Between a steel face and a circuit board 15 mm behind it, one part must set the distance and hold eight RJ45 jacks against a 49 N pull on any plug. From the centre of the board's front, the jacks stand 15.5 mm apart, 15.3 x 16.3 mm at the foot, with flanges 18.6 mm high and 3.3 mm thick. Each has a tower 5.6 mm wide, reaching 12.1 mm up and 11.8 mm forward, with a 3.8 mm light on top, centred 10.5 mm up. Low chip parts lie up to 14.8 mm above centre. The board is 146 x 38 mm, and on its rear, terminals 16 mm above and below centre take blows of 130 N; their pins stand 1.2 mm out of its front, all at least 1.3 mm clear of the lines midway between jacks. Studs 10 mm long, 6.5 mm across the foot, project from the steel at 67 mm to each side, for M3 screws from behind. Between its bends, the steel is flat for 38.7 mm of height. Yearly need: 60,000, to UL 94 V-0.

The part has to slip over the finished jacks, so it is an open frame with a 1.5 mm deck around them, moulded in ABS V0 with a straight pull. Its outer wall, 15 mm deep, sets the distance between board and steel.

A shroud behind the deck ends 3.3 mm from the board and overlaps the jacks' flanges by 0.7 mm. Ribs 1.2 mm thick between the ports carry the pull out to the wall: half of it on one rib gives 24.5 x 8.6 / (1.2 x 8.5² / 6) = 15 MPa. The same ribs reach the board behind the terminals and back it against the blows. The upper ones stand clear of it up to 14.8 mm, for the chip parts.

At each end a hollow post surrounds the stud. Its 2 mm floor rests on the board, so the screw clamps through plastic and doesn't bend the board. The screw holes are 4 mm, which takes up the studs' scatter.

The model, in FreeCAD:

```python
"""Bezel. Slips over jacks and LEDs, traps the jacks' flanges, and backs the board under both rows of terminals."""

import math

import FreeCAD as App
import Part
from FreeCAD import Vector

DRAFT = 0.5
ROOT_R = 0.75
PORTS, PORT_PITCH = 8, 15.5
WINDOW_L, WINDOW_H, WINDOW_R = 124.2, 16.5, 0.5
BOARD_L = 146
BOARD_H = 38
BOARD_R = 2.5
SCREW_PITCH = 134
SCREW_HOLE = 4  # takes up the studs' scatter
FOOT_L = 3.3
LED_SEAT = 11.8
TOWER_W = 5.6
TOWER_TOP = 12.1
BEZEL_H, BEZEL_WALL, SHROUD_H, RIB = 15, 1.5, 17.2, 1.2
POCKET_W, POCKET_FLOOR = 7.6, 2
TOWER_PLAY, CHIP_ROOM = 0.4, 14.8  # the upper ribs bridge the chip parts, up to this height


def row(count, pitch):
    return [(i - (count - 1) / 2) * pitch for i in range(count)]


PORT_X = row(PORTS, PORT_PITCH)
SCREW_X = row(2, SCREW_PITCH)


def outline(x0, x1, y0, y1, z, r=0):
    """A level rectangle; r rounds its corners."""
    centres = [
        Vector(x1 - r, y1 - r, z),
        Vector(x0 + r, y1 - r, z),
        Vector(x0 + r, y0 + r, z),
        Vector(x1 - r, y0 + r, z),
    ]
    if not r:
        return Part.makePolygon(centres + centres[:1])
    arcs = [Part.makeCircle(r, c, Vector(0, 0, 1), 90 * i, 90 * (i + 1)) for i, c in enumerate(centres)]
    edges = []
    for arc, following in zip(arcs, arcs[1:] + arcs[:1]):
        edges += [arc, Part.makeLine(arc.Vertexes[-1].Point, following.Vertexes[0].Point)]
    return Part.Wire(edges)


def prism(w, y0, y1, z0, z1, x=0, r=0, end_r=0, draft=DRAFT):
    """A block w wide from y0 to y1 that narrows by its draft from z0 to z1; r rounds its corners, end_r its end."""
    x0, x1 = x - w / 2, x + w / 2
    inset = abs(z1 - z0) * math.tan(math.radians(draft))
    start = outline(x0, x1, y0, y1, z0, r)
    end = outline(x0 + inset, x1 - inset, y0 + inset, y1 - inset, z1, r - inset if r else 0)
    block = Part.makeLoft([start, end], True, True)
    if end_r:
        edges = [e for e in block.Edges if all(abs(v.Z - z1) < 1e-6 for v in e.Vertexes)]
        block = block.makeFillet(end_r, edges)
    return block


def pocket(x0, x1, y0, y1, rim, floor):
    """A room of the bezel, rounded in its corners and at its floor."""
    return prism(x1 - x0, y0, y1, rim, floor, (x0 + x1) / 2, r=BOARD_R - BEZEL_WALL, end_r=ROOT_R)


def end_spans():
    near, far = WINDOW_L / 2 + RIB, BOARD_L / 2 - BEZEL_WALL
    return [(-far, -near), (near, far)]


def stud_pockets():
    return [pocket(*span, -POCKET_W / 2, POCKET_W / 2, BEZEL_H, POCKET_FLOOR) for span in end_spans()]


end, side, under = BOARD_L / 2 - BEZEL_WALL, BOARD_H / 2 - BEZEL_WALL, LED_SEAT - BEZEL_WALL
shroud, post = SHROUD_H / 2 + RIB, POCKET_W / 2 + RIB
ribs = [-(WINDOW_L + RIB) / 2, *row(PORTS - 1, PORT_PITCH), (WINDOW_L + RIB) / 2]

lower, upper = [prism(BOARD_L, -BOARD_H / 2, BOARD_H / 2, LED_SEAT, rim, r=BOARD_R) for rim in (0, BEZEL_H)]
bezel = lower.fuse(upper)
for span in ((-side, -shroud), (shroud, side)):
    for left, right in zip(ribs, ribs[1:]):
        bezel = bezel.cut(pocket(left + RIB / 2, right - RIB / 2, *span, 0, under))
for span in ((-side, -post), (post, side)):  # between them stand hollow posts, which carry the screws' clamp from the board to the steel
    bezel = bezel.cut(pocket(-end, end, *span, BEZEL_H, LED_SEAT))
    for x in end_spans():
        bezel = bezel.cut(pocket(*x, *span, 0, under))
for room in stud_pockets():
    bezel = bezel.cut(room)
for x in SCREW_X:
    bezel = bezel.cut(Part.makeCylinder(SCREW_HOLE / 2, POCKET_FLOOR, Vector(x, 0, 0)))
for rim in (0, BEZEL_H):
    bezel = bezel.cut(prism(WINDOW_L, -WINDOW_H / 2, WINDOW_H / 2, LED_SEAT, rim, r=WINDOW_R / 2, draft=-DRAFT))
bezel = bezel.cut(pocket(-WINDOW_L / 2, WINDOW_L / 2, -SHROUD_H / 2, SHROUD_H / 2, 0, under))
bezel = bezel.cut(prism(WINDOW_L, -shroud - RIB, CHIP_ROOM, 0, FOOT_L))  # for the jacks' flanges
bezel = bezel.cut(prism(SCREW_PITCH, SHROUD_H / 2, CHIP_ROOM, 0, FOOT_L))  # for the chip parts
for x in PORT_X:
    bezel = bezel.cut(
        prism(TOWER_W + 2 * TOWER_PLAY, 0, TOWER_TOP + 1.5 * TOWER_PLAY, LED_SEAT, 0, x, r=ROOT_R, draft=-DRAFT)
    )

result = bezel.removeSplitter()
Part.show(result)
```
